A permanent-magnet rotor has a ring at each end of its core. The ring closes off the magnets, supports the end of the band that holds them, and gives the balancer somewhere to work.

- Shaft seat: steel, 48.05 h6
- Core: 94 mm diameter; magnets on it reach 103 mm
- Band: 103 mm inside, wound over the magnets and 4 mm onto each ring
- Stator bore around it: 105 mm
- Shaft seat beyond the core: 8 mm in front, up to a collar, and 11 mm behind; the same ring serves both ends
- Speed 3,000 rpm; rotor about 11 kg, to be balanced to G2.5 (88 g mm)
- Up to 120 °C; must stay tight without a key
- Must not draw the magnets' flux away
- 800 a year

A steel ring would short-circuit the flux at the magnets' ends, so this one is aluminium, 6061-T6, turned from thick-walled tube.

Aluminium grows more than the shaft, and that sets the bore. At 47.94 JS7 it is 0.08 to 0.12 mm tight. Warming both to 120 °C costs about 0.057 mm, and the roughness of the two surfaces, flattened as the ring shrinks on, takes about 0.006 mm (0.8 times the sum of their Rz, at 4 µm each), so the loosest ring keeps 0.018 mm. With a bore of 47.96 JS7, warming would leave it 0.004 mm, less than the roughness takes, and it could come free when hot. The tightest fit stresses the aluminium to about 190 MPa, below its yield point of 240 MPa. Heated alone to 180 °C it opens by 0.18 mm and slides on.

The outside is 102.96 mm, level with the magnets, so the band runs onto it without a step. A thickness of 8 mm fills the front seat up to the collar, and supports the 4 mm lap with as much again to spare. Twelve 6 mm holes on an 86 mm circle give the balancer a place every 30°, well out from the axis. The edges are chamfered by 0.5 mm.

CAD program (build123d, mm):

```python
"""Balance ring."""

from functools import cache
from build123d import *

LEAD_IN = 0.5
CORE_D = 94
CORE_BORE = 48
MAGNET_T = 4.5
MAGNET_D = CORE_D + 2 * MAGNET_T
RING_T, RING_PRESS, RING_HOLES, RING_HOLE_D, RING_HOLE_CIRCLE = 8, 0.11, 12, 6, 86  # the press still grips at 120 C
CORE_PRESS = 0.05


def half_section(points):
    """The half section of a round piece, from (radius, z) corners."""
    with BuildSketch(Plane.XZ) as section:
        with BuildLine():
            Polyline(*points, close=True)
        make_face()
    return section.sketch


def ring_section(bore, d, length, lead_in=LEAD_IN):
    a, b, c = bore / 2, d / 2, lead_in
    return half_section([(a + c, 0), (b - c, 0), (b, c), (b, length - c), (b - c, length), (a + c, length), (a, length - c), (a, c)])


RING_D, RING_BORE = MAGNET_D - 0.04, CORE_BORE + CORE_PRESS - RING_PRESS


@cache
def make_balance_ring():
    with BuildPart() as ring:
        revolve(ring_section(RING_BORE, RING_D, RING_T), Axis.Z)
        with PolarLocations(RING_HOLE_CIRCLE / 2, RING_HOLES):
            Hole(RING_HOLE_D / 2)
    return ring.part


result = make_balance_ring()
```
